A 17 litre disinfectant tank needs a threaded outlet for its drain valve. 200 a year.

The tank is HDPE with a 4 mm wall and a 30 mm hole in an upright face, which is the datum. Behind the wall the tank is 37 mm deep, but the pump's suction hose hangs across the hole's axis, 20 mm behind the wall. The valve has a G1/2 male thread, 11 mm long, and seals on a flat washer, 21 x 27 x 1.5 mm, squeezed to 1.2. From its shoulder to the end of its hose tail it measures 47 mm. The cabinet's wall stands 68 mm from the datum, and the tail must end well inside it.

Pressure is only the tank's own depth. The real load is a technician pushing a hose on, about 50 N. Dilute peroxide stands in it for years, and it must never weep.

A joint that must never weep should be a weld, and HDPE only welds to itself. So the boss is HDPE, turned from rod and tapped G1/2; at 200 a year a mould for it isn't worth making.

Its 29.6 mm body passes the 30 mm hole, and a 36 mm flange lies against the tank's face for the weld. The flange is 5 mm thick, and most of the thread lies behind it, in the tank's wall and inside the tank. The valve's tail therefore ends at 5 + 1.2 + 47 = 53 mm, 15 mm short of the cabinet's wall.

The thread is 14 mm deep, against the 9.8 mm that the valve enters, so the valve closes on its washer and never bottoms. The flat front is 34 mm across and carries the whole 27 mm washer. Behind the thread the bore narrows to 14 mm. The boss ends 12 mm behind the tank's wall, 8 mm short of the suction hose.

The core is bored 19 mm before it is tapped, and shows behind the thread. G1/2 allows 19.17 mm at most: a 19.5 mm core would be 0.3 mm over, and a thread tapped in it too shallow.

CAD program (build123d, mm):

```python
"""Drain boss. z = 0 is the tank's outer face, and z points out of the tank; fitted, it lies level."""

from build123d import *

def spun(profile, mode=Mode.ADD):
    """Revolves a closed list of (diameter, z) about z."""
    with BuildSketch(Plane.XZ) as section:
        Polygon(*[(d / 2, z) for d, z in profile], align=None)
    revolve(section.sketch, Axis.Z, mode=mode)


DRAIN_HOLE = 30
G_HALF = (20.955, 1.814)  # G1/2 pipe thread, ISO 228
DRAIN_BOSS = [(DRAIN_HOLE - 1.4, -16), (DRAIN_HOLE - 0.4, -15.5), (DRAIN_HOLE - 0.4, 0), (36, 0), (36, 4), (34, 5)]  # 9 of the thread's 14 mm lie behind the flange
DRAIN_BORE = [(G_HALF[0], 5), (G_HALF[0], -9), (19, -9), (19, -12.5), (14, -14), (14, -16)]  # bored 19 for the tap

with BuildPart() as boss:
    spun(DRAIN_BOSS + DRAIN_BORE)

result = boss.part
```
